- Sets the depth of mesh of a small mitre gear in a robot's wrist.
- Distances run along the gear's shaft from the point where the two gears' axes meet.
- Shaft: 10 mm diameter, from its end at 10 to a shoulder, 14 across, at 36.5.
- Gear: its back face, a ring 13.4 across, should stand at 24. The true distance differs a little from wrist to wrist.
- A key, 3 wide and 1.2 proud, sits in the shaft from 12 to 22. It is already fitted when this part goes on from the shaft's end.
- Room round the shaft: 30 mm bore, filled with grease.
- It turns at up to 5,000 rpm. Thrust from the gear is up to 30 N.
- 60 a year.

Nominal length is 36.5 - 24 = 12.5 mm, and one end is faced at assembly until the gears mesh correctly. A plain turned sleeve suits that better than a stack of shims, which could shift or be miscounted.

So the spacer is made 13 mm long, with the extra 0.5 at the gear's end. One of 12.5 has nothing to face off: in any wrist that needs more than that it is too short, and leaves the gears with too much backlash. The gear's end is the one to face, and its edges are broken again afterwards.

The key is the difficulty. It lies outside the spacer's final place, but the spacer has to pass over it. A bore wide enough to clear it, about 12.8 mm, would leave hardly any of the gear's 13.4 mm face to bear on. I keep the bore at 10.2 and broach a keyway right through.

The outside is 18 mm. That covers both contact faces, leaves 2.5 mm of wall over the keyway and stays 6 mm off the housing. Thrust is trifling. 42CrMo4 is chosen so that the narrow contact rings do not bruise and let the mesh drift.

CAD program (build123d, mm):

```python
"""Mitre spacer."""

import math
from bisect import bisect
from itertools import accumulate
from typing import NamedTuple
from build123d import *

FLANGE_REACH = 105
LEAD = 0.5
DRAFT = 1.5
PITCH = {3: 0.5, 4: 0.7, 5: 0.8, 6: 1, 8: 1.25, 10: 1.5, 12: 1.75, 16: 2, 20: 2.5}
TAP_DRILL = {3: 2.5, 4: 3.3, 5: 4.2, 6: 5, 8: 6.8, 10: 8.5, 12: 10.2, 16: 14, 20: 17.5}
ADD = Mode.ADD
CUT = Mode.SUBTRACT


def point(way, level, at=(0, 0)):
    across, k = list(at), "XYZ".index(way[-1])
    return Vector(*across[:k], level, *across[k:])


def sign(way):
    return -1 if way[0] == "-" else 1


def facing(way, level, at=(0, 0)):
    return Plane(point(way, level, at), x_dir=point(way, 0, (1, 0)), z_dir=point(way, sign(way)))


def polar(r, angle, at=(0, 0)):
    return at[0] + r * math.cos(math.radians(angle)), at[1] + r * math.sin(math.radians(angle))


def circle_of(d, count, first=0, at=(0, 0)):
    return [polar(d / 2, first + 360 * k / count, at) for k in range(count)]


def span(u0, v0, u1, v1):
    return [(u0, v0), (u1, v0), (u1, v1), (u0, v1)]


def inset(outline, by):
    """An anticlockwise outline, drawn in all round."""
    out = []
    for a, b, c in zip(outline[-1:] + outline, outline, outline[1:] + outline[:1]):
        m, n = (Vector(p[1] - q[1], q[0] - p[0]).normalized() for p, q in ((a, b), (b, c)))
        shift = (m + n) * (by / (1 + m.dot(n)))
        out.append((b[0] + shift.X, b[1] + shift.Y))
    return out


def figure(plane, spots, r=0):
    """A sketch through spots in the plane's own coordinates; a spot's third number is its corner radius."""
    with BuildSketch(plane) as sketch:
        with BuildLine():
            Polyline([spot[:2] for spot in spots], close=True)
        make_face()
        for spot in spots:
            if radius := spot[2] if len(spot) > 2 else r:
                fillet(sketch.vertices().sort_by_distance((*spot[:2], 0))[0], radius)
    return sketch.sketch


def outline_at(way, level, outline, r=0):
    plane = facing(way, level)
    return figure(plane, [(*tuple(plane.to_local_coords(point(way, level, spot[:2])))[:2], *spot[2:]) for spot in outline], r)


def slab(axis, start, end, outline, r=0, draft=0, mode=ADD):
    """Extrudes an outline from start to end; with draft it narrows toward end."""
    if draft:
        slim = inset([spot[:2] for spot in outline], abs(end - start) * math.tan(math.radians(draft)))
        far = [(*new, *old[2:]) for new, old in zip(slim, outline)]
        return loft([outline_at(axis, start, outline, r), outline_at(axis, end, far, r)], ruled=True, mode=mode)
    return extrude(outline_at(axis, start, outline, r), end - start, dir=point(axis, 1), mode=mode)


def turned(axis, section, at=(0, 0), mode=ADD):
    """Revolves a section of (radius, level) or (radius, level, corner radius) about the axis through at."""
    across, along = point(axis, 0, (1, 0)), point(axis, 1)
    plane = Plane(point(axis, 0, at), x_dir=across, z_dir=across.cross(along))
    return revolve(figure(plane, section), Axis(plane.origin, along), mode=mode)


def stepped(start, steps, inward=False):
    """One side of a turned section along Z from steps of (diameter, level where it ends), with its outer corners chamfered."""
    line, out = [(steps[0][0] / 2 + (9 if inward else -9), start)], []
    for d, end in steps:
        line += [(d / 2, line[-1][1]), (d / 2, end)]
    line.append((line[-1][0] + (9 if inward else -9), line[-1][1]))
    for a, b, c in zip(line, line[1:], line[2:]):
        to_a, to_c = Vector(*a) - Vector(*b), Vector(*c) - Vector(*b)
        proud = (to_a.cross(to_c).Z > 0) == inward
        lead = min(LEAD, to_a.length / 2, to_c.length / 2)
        drilled = inward and b[0] < 10 and start < b[1] < steps[-1][1]
        out += [tuple(Vector(*b) + v.normalized() * lead)[:2] for v in (to_a, to_c)] if proud and not drilled else [b]
    return out


class Lathe(NamedTuple):
    """A turned shape along Z. Steps are (diameter, level where it ends)."""
    start: float
    outside: list
    inside: list = ()

    def outer(self):
        return stepped(self.start, self.outside)

    def inner(self):
        return stepped(self.start, self.inside, True) if self.inside else [(0, self.start), (0, self.outside[-1][1])]

    def build(self):
        turned("Z", self.outer() + self.inner()[::-1])


def plug(way, level, at, section):
    """The room that a round cut takes; section is (radius, depth below level)."""
    plane = facing(way, level, at)
    wire = Wire.make_polygon([plane.from_local_coords((r, 0, -depth)) for r, depth in [(0, section[0][1]), *section, (0, section[-1][1])]])
    return Solid.revolve(Face(wire), 360, Axis(plane.origin, plane.z_dir))


class Holes(NamedTuple):
    """kind: drill, sink (a counterbore), ream, or tap (d and depth are the thread's)."""
    way: str
    level: float
    spots: list
    d: float
    depth: float
    kind: str = "drill"
    fine: float = 0  # a fine thread's pitch
    passage: float = 0  # how far the tap drill goes on, if it opens a way

    def drilled(self):
        if self.kind == "tap":
            return self.d - self.fine if self.fine else TAP_DRILL[self.d], self.passage or self.depth + 3 * (self.fine or PITCH[self.d])
        return self.d - 0.2 * (self.kind == "ream"), self.depth

    def room(self):
        core, deep = self.drilled()
        section = [(self.d / 2, 0), (self.d / 2, self.depth)] + [(core / 2, self.depth), (core / 2, deep)] * (deep > self.depth)
        return [plug(self.way, self.level, spot, section) for spot in self.spots]


def tapped(way, level, spots, size, depth):
    return Holes(way, level, spots, size, depth, "tap")


def section(z, y0, y1, half, n):
    """A link's outline across Z: y0 to y1 wide, half each way along X, as full as n (2 an ellipse, 6 nearly square), drafted from x = 0."""
    y, wide, edges = (y0 + y1) / 2, (y1 - y0) / 2, []
    for high in (half, -half):
        lean = math.tan(math.radians(DRAFT)) * half
        turns = [k * math.pi / 400 for k in range(401)]
        rise = [abs(math.sin(t)) ** (2 / n) if 0 < k < 400 else 0 for k, t in enumerate(turns)]
        fine = [Vector(high * r, y + (wide - lean * r) * math.copysign(abs(math.cos(t)) ** (2 / n), math.cos(t)), z) for t, r in zip(turns, rise)]
        run = [0, *accumulate((b - a).length for a, b in zip(fine, fine[1:]))]
        spots = [(bisect(run, s := run[-1] * k / 16) - 1, s) for k in range(1, 16)]
        points = [fine[0], *(fine[i] + (fine[i + 1] - fine[i]) * ((s - run[i]) / (run[i + 1] - run[i])) for i, s in spots), fine[-1]]
        ways = [Vector(way * high, -lean, 0).normalized() * (run[-1] / 16) for way in (1, -1)]
        edges.append(Edge.make_spline(points, ways, parameters=list(range(17)), scale=False))
    return Wire(edges)


KEYS = {10: (3, 1.2), 14: (5, 2), 22: (6, 2.5), 28: (8, 3), 35: (10, 3), 40: (6, 1.5)}  # shaft: a DIN 6885 key's width, and how far it stands out; the hollow 40 has a low one


def keyway(d, start, end, play=0.05, mode=CUT):
    """A key or its way along +X of a shaft on Z."""
    width, out = KEYS[d]
    slab("Z", start, end, span(0, -(width + play) / 2, d / 2 + out + 6 * play, (width + play) / 2), mode=mode)


class StrainWave(NamedTuple):
    """A strain-wave unit on a crossed roller bearing, with its output face on z = 0 and its input toward +Z."""
    name: str
    ratio: float
    output: float
    body: float
    flange: float
    levels: tuple  # where the case begins, the flange's two faces, where the case ends
    shaft: tuple  # diameter, bore, shoulder, end
    case_screws: tuple  # circle, count, size, angle of the first
    output_spots: tuple
    kg: float
    output_screw: int = 5

    def case_spots(self, at=(0, 0)):
        return circle_of(*self.case_screws[:2], self.case_screws[3], at)

    def output_holes(self):
        return tapped("-Z", 0, self.output_spots, self.output_screw, self.levels[0] - 1)

    def output_bore(self):
        return self.shaft[1] + 12 if self.shaft[1] else 16


TWIST_REDUCER = StrainWave("strain wave reducer size 17 50:1", 50, 50, 60, 79, (8, 11, 19, 47), (10, 0, 48.5, 75), (70, 8, 3, 22.5), tuple(circle_of(38, 4, 90)[:3]), 0.7)
TWIST_OUTPUT = FLANGE_REACH - 20
TRUNNION_START = 24
SPACER_STOCK = 0.5  # at the gear's end, which is faced at assembly to suit the mesh
SPACER_LEVELS = (TRUNNION_START - SPACER_STOCK, TWIST_OUTPUT - TWIST_REDUCER.shaft[2])
MITRE_SPACER = Lathe(SPACER_LEVELS[0], [(18, SPACER_LEVELS[1])], [(TWIST_REDUCER.shaft[0] + 0.2, SPACER_LEVELS[1])])

with BuildPart() as spacer:
    MITRE_SPACER.build()
    keyway(TWIST_REDUCER.shaft[0], *SPACER_LEVELS)  # it slides on over the key

result = spacer.part
```
